- Shelf on the end of a robot's titanium hull. Two rubber springs push up against it and keep a rocking axle level.
- Datum: the axle's rocking axis. x points away from the hull, y across, z up.
- Hull end: a flat wall at x = -80, 252 wide, top at z = 147.
- Springs: 60 in diameter, top faces at z = 115, at x = 0, y = ±100. Each has an M10 stud 28 long for a nut 11.4 high, and pushes up with as much as 7.5 kN.
- Two upright titanium gussets, 12 thick, at y = ±54, support the shelf from below between x = -80 and 14.
- It also takes two 19 mm shackle pins for slings. Two of the robot's four sling points may carry all 275 kg.
- Rocking tyres: stay within y = ±150.
- Mud, rain, washing down. 80 a year.

The springs set the thickness. At full rock one pushes with 7.5 kN, 40 mm outboard of its gusset's face. That is 300 N m on a section about 111 long. At 12 mm thick the stress is 300,000 / (111 × 12² / 6) = 113 MPa, against a yield of 275 for titanium grade 2. The stud still passes plate and nut with 4 mm to spare.

Titanium lets the plate be welded straight to hull and gussets. A flat laser-cut blank with drilled holes is all it needs.

The plate reaches 31 mm either side of the spring centres, so each 60 mm spring face is fully backed. Between the gussets nothing bears on it, and the front edge is cut back to x = -45.

The 20 mm sling holes sit at x = -50, y = ±95, close to the wall. They clear the spring faces by 10 mm and leave about 21 mm of plate outside them.

The model, in build123d:

```python
"""Stop bracket. Its underside is at z = 0 here, which is 115 above the axle's rocking axis."""

import math
from build123d import *

X, Y, Z = Vector(1, 0, 0), Vector(0, 1, 0), Vector(0, 0, 1)
SIDES = (-1, 1)  # the two sides, across y
CLEAR = {3: 3.4, 4: 4.5, 5: 5.5, 6: 6.6, 8: 9, 10: 11}  # ISO 273 medium
AXLE_PITCH = 535
HULL_X = 455
HULL_Y = 165
HULL_KNEE = 350
HULL_TAPER = 22
END_T = 8
END_Y = HULL_Y - (HULL_X - END_T - HULL_KNEE) * math.tan(math.radians(HULL_TAPER))
SPRING = (60, 62, 28)
SPRING_Y = 100
BRACKET_T = 12
GUSSET_Y = 54
SHACKLE_HOLE = 20
LIFT_EYE = (-50, 95)


def at(x=0, y=0, z=0, way=Z, toward=None):
    """A place whose z axis points along way."""
    return Plane((x, y, z), x_dir=toward or (Y if abs(way.X) > 0.9 else X), z_dir=way).location


def on_top(points, z, way=Z):
    return [at(x, y, z, way) for x, y in points]


def outline(corners):
    """A face through corners (x, y), (x, y, radius) or (x, y, -chamfer)."""
    spots, edges, ends = [Vector(*c[:2]) for c in corners], [], []
    for k, (p, c) in enumerate(zip(spots, corners)):
        size = c[2] if len(c) > 2 else 0
        a, b = (spots[k - 1] - p).normalized(), (spots[(k + 1) % len(spots)] - p).normalized()
        half = math.radians(a.get_angle(b)) / 2
        reach = size / math.tan(half) if size > 0 else -size
        ends.append((p + a * reach, p + (a + b).normalized() * (size / math.sin(half) - size) if size > 0 else None, p + b * reach))
    for (start, crown, end), (following, _, _) in zip(ends, ends[1:] + ends[:1]):
        if (end - start).length > 1e-6:
            edges.append(Edge.make_line(start, end) if crown is None else Edge.make_three_point_arc(start, crown, end))
        if (following - end).length > 1e-6:
            edges.append(Edge.make_line(end, following))
    face = Face(Wire(edges))
    return face if face.normal_at().Z > 0 else outline(corners[::-1])


def both_sides(half):
    """An outline that is symmetric about x, from its half."""
    return [(c[0], -c[1], *c[2:]) for c in half] + half[::-1]


def drill(d, depth, places):
    """Holes that go in against each place's z axis."""
    with Locations(*places):
        Cylinder(d / 2, depth, align=(Align.CENTER, Align.CENTER, Align.MAX), mode=Mode.SUBTRACT)


root, r = HULL_X - AXLE_PITCH, SPRING[0] / 2 + 1
with BuildPart() as part:
    extrude(outline(both_sides([(root, END_Y - 5), (-r, SPRING_Y + r, 20), (r, SPRING_Y + r, 25), (r, GUSSET_Y - 10, 12), (root + 35, GUSSET_Y - 22, 20)])), BRACKET_T)
    drill(CLEAR[10], BRACKET_T, on_top([(0, s * SPRING_Y) for s in SIDES], BRACKET_T))
    drill(SHACKLE_HOLE, BRACKET_T, on_top(both_sides([LIFT_EYE]), BRACKET_T))

result = part.part
```
